Two of these close the ends of a spraying drone's centre frame, between side beams 320 mm apart and 88 mm high. One design serves front and rear; 8,000 a year.

Datum: centre of the face that looks away from the bay. "In" is toward the bay, y along the member, z up.
- Beams: two M6 screws per end, 15 in, z ±23, through a 6 mm wall.
- Top, 4.2 mm tapping screws: deck at 21 in, y ±143; battery sockets at 12 in, y ±38 and ±110.
- Underneath, the same screws: floor pan at 23 in, y ±120; nose tub at 8 in, y ±45 and ±132.
- Outer face: battery cage, eight M5 screws at y ±16 and ±128, z ±33.
- Leads: a 20 mm way through the centre.

Grommets in the beams begin 45 in. The batteries put up to 54 N m on the outer face, twisting the member about its length. It gets wet.

The battery load twists the member, so I want a closed box. An extruded 6063 section, 30 by 88 mm, does it: half of the 54 N m goes to each end, about 3 MPa of shear in the 1.8 mm side walls.

Extrusion also gives the end screws their holes. Two ports run the whole length at z ±23, each in a web 2 mm thick that swells round it. The sawn ends only need drilling and tapping M6, 22 mm deep. Each end's couple of 27 N m over 46 mm loads a screw sideways with 590 N.

Top and bottom walls are 3.6 mm thick, so that tapping screws hold in plain 3.5 mm holes. The side walls are too thin for an M5 thread; there I drill 7 mm holes with a 9 mm countersink for flush rivet nuts.

Every member gets all the holes, so front and rear are the same piece turned round.

The part in CadQuery (millimetres):

```python
"""Cross member. Extruded, with two screw ports.
Origin in the middle of the section, 15 in from the brief's datum; +x points away from the bay."""

import cadquery as cq

BOTH = (1, -1)
BEAM_Y = 185
BEAM_W = 50
BEAM_H = 88
TOP, BAY_Y = BEAM_H / 2, BEAM_Y - BEAM_W / 2
CROSS_X, CROSS_W, CROSS_TOP, PORT_Z = 92, 30, 3.6, 23
PAN_SCREW = (CROSS_X - 8, 120)
DECK_IN = 6
DECK_Y = 143
NOSE_SCREWS = [(CROSS_X + 7, y) for y in (-132, -45, 45, 132)]
BATTERY_AT = (-212, 74)
SOCKET_SCREW = 36
CAGE_SCREWS = [(s * y, t * 33) for s in BOTH for y in (16, 128) for t in BOTH]  # y, z on the rear cross member
FLUSH_NUT = (7, 9, 13)
PORT = [(13.2, 1), (6, 1), (3, 5.4)]
SOCKET_X = CROSS_X + 3
THREAD, PITCH, TAP_DEPTH = 6, 1, 22


def across_v(corners):
    return corners + [(-u, v) for u, v in corners[::-1]]


def void(corners):
    """A chamber along the whole member, rounded 2 at the screw ports and 1 elsewhere."""
    return (
        cq.Workplane("XZ", origin=(0, BAY_Y, 0))
        .polyline(across_v(corners))
        .close()
        .extrude(2 * BAY_Y)
        .edges("|Y")
        .filter(lambda e: abs(e.Center().x) < 5)
        .fillet(2)
        .edges("|Y")
        .filter(lambda e: abs(e.Center().x) > 5)
        .fillet(1)
    )


member = cq.Workplane("XY").box(CROSS_W, 2 * BAY_Y, BEAM_H).edges("|Y").fillet(2)

# Chambers and screw ports
for s in BOTH:
    member = member.cut(void([(u, s * (PORT_Z + v)) for u, v in PORT[::-1]] + [(13.2, s * (TOP - CROSS_TOP))]))
    port = cq.Workplane("XY").box(4.6, 2 * BAY_Y, 4.6).edges("|Y").fillet(2.2)
    member = member.cut(port.translate((0, 0, s * PORT_Z)))
member = member.cut(void([(u, -PORT_Z + v) for u, v in PORT[::-1]] + [(u, PORT_Z - v) for u, v in PORT]))

# Tapped ends of the ports, each with the drill's point
r, deep = (THREAD - PITCH) / 2, TAP_DEPTH + 3 * PITCH
taps = (
    cq.Workplane("XY", origin=(0, 0, PORT_Z))
    .polyline([
        (0, BAY_Y),
        (THREAD / 2, BAY_Y),
        (THREAD / 2, BAY_Y - TAP_DEPTH),
        (r, BAY_Y - TAP_DEPTH),
        (r, BAY_Y - deep),
        (0, BAY_Y - deep - 0.6 * r),
    ])
    .close()
    .revolve(360, (0, 0, 0), (0, 1, 0))
    .mirror("XZ", union=True)
    .mirror("XY", union=True)
)
member = member.cut(taps)

# Deck and socket screws in the top, pan and nose screws in the bottom
top_screws = [(-DECK_IN, s * DECK_Y) for s in BOTH] + [
    (SOCKET_X - CROSS_X, s * (BATTERY_AT[1] + t * SOCKET_SCREW)) for s in BOTH for t in BOTH]
bottom_screws = [(PAN_SCREW[0], s * PAN_SCREW[1]) for s in BOTH] + NOSE_SCREWS
member = (
    member.copyWorkplane(cq.Workplane("XY", origin=(0, 0, TOP)))
    .pushPoints(top_screws)
    .hole(3.5, 6)
    .copyWorkplane(cq.Workplane("YX", origin=(0, 0, -TOP)))
    .pushPoints([(y, x - CROSS_X) for x, y in bottom_screws])
    .hole(3.5, 6)
)

# Cable hole and flush nuts
side = cq.Workplane("YZ", origin=(CROSS_W / 2, 0, 0))
member = (
    member.copyWorkplane(side)
    .pushPoints([(0, 0)])
    .hole(20, CROSS_W + 3)
    .copyWorkplane(side)
    .pushPoints(CAGE_SCREWS)
    .cskHole(FLUSH_NUT[0], FLUSH_NUT[1], 90, 6)
)

result = member
```
